Eight thousand shelf rails a year are needed for a glass laboratory cabinet, one for each side of a steel shelf 258 mm wide, 320 mm deep and 2 mm thick, which slides in from the front and must draw out 100 mm under load without its back rising. The rail hangs on two uprights of 1 mm sheet with slots 10 mm wide and 3 mm high, 242 mm apart from centre to centre and repeated every 17.5 mm in height; the shelf's edge runs 2 mm in front of the uprights' faces, and 10 mm is free behind those faces. Shelf and load weigh 113 N, of which one front hanging point takes 52 N when the shelf is drawn; the shelf itself uses 0.6 mm of the 2 mm sag allowed when pushed home; users move the rail by hand, without tools, and it must not go in with one end a slot too high.

The rail has to guide a shelf edge from below and above and still unhook by hand. Both the guide and the hook's profile fit in one section, so I extrude it in aluminium 6063, saw it to 320 mm, mill the hook lip away except at two places 242 mm apart, and anodise it.

- **Guide:** a U of 8 x 8 mm with 1.2 mm walls. The shelf lies 6 mm deep on the lower flange, and the upper one holds its back down. With the shelf pushed home, about 43 N lies between the hooks and bends the rail 5 x 43 x 242³ / (384 x 70,000 x 242) = 0.47 mm, or 0.41 mm once the loaded ends beyond the hooks are counted, and play at the hooks lets it lean by about another 0.4 mm.
- **Hooks:** each has a leaning tab that goes up through the slot when the rail is tilted. Set upright, a 1 mm heel drops behind the slot's lower edge, so a straight pull doesn't free it.
- **Hook width:** 9.6 mm leaves 0.4 mm of play. One slot askew, the distance grows from 242 to 242.6 mm, so the rail won't enter.

Each hook has a 3 mm hole below it in the web.

The part in FreeCAD (millimetres):

```python
"""Rail."""

from math import cos, radians, tan

import FreeCAD as App
import Part
from FreeCAD import Vector

EDGE_R = 0.5
UPRIGHT_Y = 121
SHEET = 1
RAIL, RAIL_T, RAIL_HOLE = 8, 1.2, 3
HOOK_W = 9.6  # too close in the slots for a rail that is one pitch askew
HOOK_NECK, HOOK_LEAN, HOOK_EDGE_R = 1.8, 30, 0.3
HEEL, HEEL_GAP = 1, SHEET + 0.3  # drops behind the slot's lower edge
SHELF_D = 320


def rail_section():
    """A U, open to -x. Its top flange runs on into the hook: a tab above the slot, and a heel below it that must be lifted out."""
    lean, top, bottom = tan(radians(HOOK_LEAN)), HOOK_W / 2 + EDGE_R, -RAIL_T - HEEL
    back = HOOK_NECK + RAIL_T / cos(radians(HOOK_LEAN))
    points = [
        (-RAIL, 0), (-RAIL, -RAIL_T), (-RAIL_T, -RAIL_T), (-RAIL_T, RAIL_T - RAIL),
        (-RAIL, RAIL_T - RAIL), (-RAIL, -RAIL), (0, -RAIL),
        (0, -RAIL_T), (HEEL_GAP, -RAIL_T), (HEEL_GAP, bottom), (back + bottom * lean, bottom),
        (back + top * lean, top), (HOOK_NECK + top * lean, top), (HOOK_NECK, 0),
    ]
    points.append(points[0])
    return Part.Face(Part.makePolygon([Vector(x, -SHELF_D / 2, z) for x, z in points]))


rail = rail_section().extrude(Vector(0, SHELF_D, 0))
long_edges = [e for e in rail.Edges if e.BoundBox.YLength > SHELF_D / 2]
rail = rail.makeFillet(EDGE_R, [e for e in long_edges
                                if e.CenterOfMass.x < -0.01 or e.CenterOfMass.z < -RAIL / 2])
long_edges = [e for e in rail.Edges if e.BoundBox.YLength > SHELF_D / 2]
rail = rail.makeFillet(HOOK_EDGE_R, [e for e in long_edges if e.CenterOfMass.x > 0.01])

# Round-topped outline of one hook, seen along x
r = HOOK_W / 2
arc = Part.Arc(Vector(0, r, 0), Vector(0, 0, r), Vector(0, -r, 0)).toShape()
sides = Part.makePolygon([Vector(0, -r, 0), Vector(0, -r, -RAIL), Vector(0, r, -RAIL), Vector(0, r, 0)])
hook = Part.Face(Part.Wire([arc] + sides.Edges)).extrude(Vector(RAIL, 0, 0))

# Clear the tab and heel away everywhere but at the two hooks
waste = Part.makeBox(RAIL, SHELF_D, 1.5 * RAIL, Vector(0, -SHELF_D / 2, -RAIL / 2))
for y in (-UPRIGHT_Y, UPRIGHT_Y):
    waste = waste.cut(hook.translated(Vector(0, y, 0)))
rail = rail.cut(waste)

for y in (-UPRIGHT_Y, UPRIGHT_Y):
    rail = rail.cut(Part.makeCylinder(RAIL_HOLE / 2, RAIL_T, Vector(-RAIL_T, y, -RAIL / 2), Vector(1, 0, 0)))

result = rail.removeSplitter()
Part.show(result)
```
